This compound gear is the middle step of a small robot's open, greased gear train. It turns at 238 rpm on a fixed steel pin of 2.5 mm, between a boss face (the datum) and a collar 9.5 mm from it. Its small end drives a 50-tooth PA6 gear, 15.85 mm away, whose teeth lie at 0.6 to 6.4 mm and float 0.3 mm either way. Its large end is driven by a 12-tooth PA6 pinion, 15.8 mm away, that lies at 5.1 to 10.1 mm. Both steps are 50 to 12, module 0.5, 20°. The output side can load it with 0.11 N m. The user's optical sensor must get one pulse a turn from it. Plan for 40,000 a year, in rooms from dry to humid.

Both mating gears are PA6, so this one is acetal. It runs well on nylon and hardly swells. It is moulded in one piece, pinion and wheel together.

The 12-tooth pinion is 7 mm long and covers the whole width of the output teeth, or all but 0.2 mm when both gears float apart. Its profile is shifted by 0.5 module, because 12 plain teeth would be undercut. That also leaves 1.2 mm of wall between root and bore.

The wheel is 2 mm thick. At 0.11 N m its teeth carry 0.11 / 0.0125 = 8.8 N, or 8.8 / (2 × 0.5 × 0.35) = 25 MPa. The pinion's teeth are loaded more: 0.11 / 0.003 = 37 N on 5.8 mm of width, or 37 / (5.8 × 0.5 × 0.35) = 36 MPa. That is a little over half of acetal's yield stress, about 65 MPa, so they hold. The whole gear is 9 mm long and so has 0.5 mm of end play.

The bore is 2.7 mm. At the wheel's face it opens into a cone 1.2 mm long, which keeps grease. A 3 mm hole, 8.5 mm from the axis, lies in the plain web between pinion and teeth and gives the sensor its pulse.

CAD program (CadQuery, mm):

```python
"""Sensing gear. Its hole gives a light barrier one count a turn, or about four a turn of the robot's driving wheel.

Z = 0 is the large end's face, at the collar. Z points to the boss face, the datum, which is at Z = 9.25 in the middle of the end play.
"""

import cadquery as cq
from math import acos, atan, atan2, cos, degrees, dist, hypot, pi, radians, sin, tan

LEAD_IN, POINT = 0.3, 0.2  # the lead-in at the bore's pinion end, and how far the grease cone widens on the radius


def polar(start, length, angle):
    return start[0] + length * cos(radians(angle)), start[1] + length * sin(radians(angle))


MODULE, PRESSURE_ANGLE, DEDENDUM, ROOT_R = 0.5, 20, 1.4, 0.18  # deep roots leave room for the nylon gears to swell
WHEEL_ADDENDUM, THINNING = 1.15, 0.1  # the large wheels' teeth are long, and stay in contact when the gears float on their pins
WHEEL_TEETH = 50
PINION_TEETH = 12
PINION_SHIFT = 0.5
GEAR_T = 2
GEAR_BORE = 2.7
SENSING_PINION_L = 7
GREASE_L = 1.2  # the bore's mouth in the wheel's face is a long cone that keeps grease
SENSE_D, SENSE_R = 3, 8.5


def gear_outline(teeth, shift=0.0, thinning=0.0, addendum=1.0):
    """An involute spur gear with round roots and a tooth on +X; each flank is the arc through three points of its involute."""
    alpha = radians(PRESSURE_ANGLE)
    pitch_r = MODULE * teeth / 2
    base_r, tip_r, root_r = pitch_r * cos(alpha), pitch_r + MODULE * (addendum + shift), pitch_r - MODULE * (DEDENDUM - shift)
    thickness = MODULE * (pi / 2 + 2 * shift * tan(alpha)) - thinning
    start_r = max(base_r, root_r + MODULE * (DEDENDUM - 1))

    def half_angle(r):
        roll = acos(min(base_r / r, 1))
        return degrees(thickness / 2 / pitch_r + tan(alpha) - alpha - tan(roll) + roll)

    flank = [(r, half_angle(r)) for r in (start_r, (start_r + tip_r) / 2, tip_r)]
    foot, step = half_angle(start_r), 360 / teeth

    # A root is two short slopes and the arc that they touch
    toe, centre = polar((0, 0), start_r, foot - step / 2), (root_r + ROOT_R, 0)
    touch = polar(centre, ROOT_R, degrees(atan2(toe[1], toe[0] - centre[0]) - acos(ROOT_R / dist(toe, centre))))
    touch_r, touch_angle = hypot(*touch), degrees(atan(-touch[1] / touch[0]))
    outline = cq.Workplane("XY").moveTo(*polar((0, 0), start_r, -foot))
    for k in range(teeth):
        rise = [polar((0, 0), r, k * step - a) for r, a in flank]
        fall = [polar((0, 0), r, k * step + a) for r, a in reversed(flank)]
        root = [polar((0, 0), r, (k + 0.5) * step + a) for r, a in ((touch_r, -touch_angle), (root_r, 0), (touch_r, touch_angle))]
        outline = (
            outline.threePointArc(rise[1], rise[2])
            .lineTo(*fall[0])
            .threePointArc(fall[1], fall[2])
            .lineTo(*root[0])
            .threePointArc(root[1], root[2])
            .lineTo(*polar((0, 0), start_r, (k + 1) * step - foot))
        )
    return outline.close()


def gear_bore(length):
    """The bore, with the grease cone at Z = 0 and the lead-in at the pinion end."""
    r = GEAR_BORE / 2
    return (
        cq.Workplane("XZ")
        .polyline([(0, 0), (r + POINT, 0), (r, GREASE_L), (r, length - LEAD_IN), (r + LEAD_IN, length), (0, length)])
        .close()
        .revolve(360, (0, 0, 0), (0, 1, 0))
    )


def compound_gear(pinion_l):
    wheel = gear_outline(WHEEL_TEETH, thinning=THINNING, addendum=WHEEL_ADDENDUM).extrude(GEAR_T)
    pinion = gear_outline(PINION_TEETH, PINION_SHIFT).extrude(GEAR_T + pinion_l)
    return wheel.union(pinion).cut(gear_bore(GEAR_T + pinion_l))


sense_hole = cq.Workplane("XY").moveTo(SENSE_R, 0).circle(SENSE_D / 2).extrude(GEAR_T)

result = compound_gear(SENSING_PINION_L).cut(sense_hole)
```
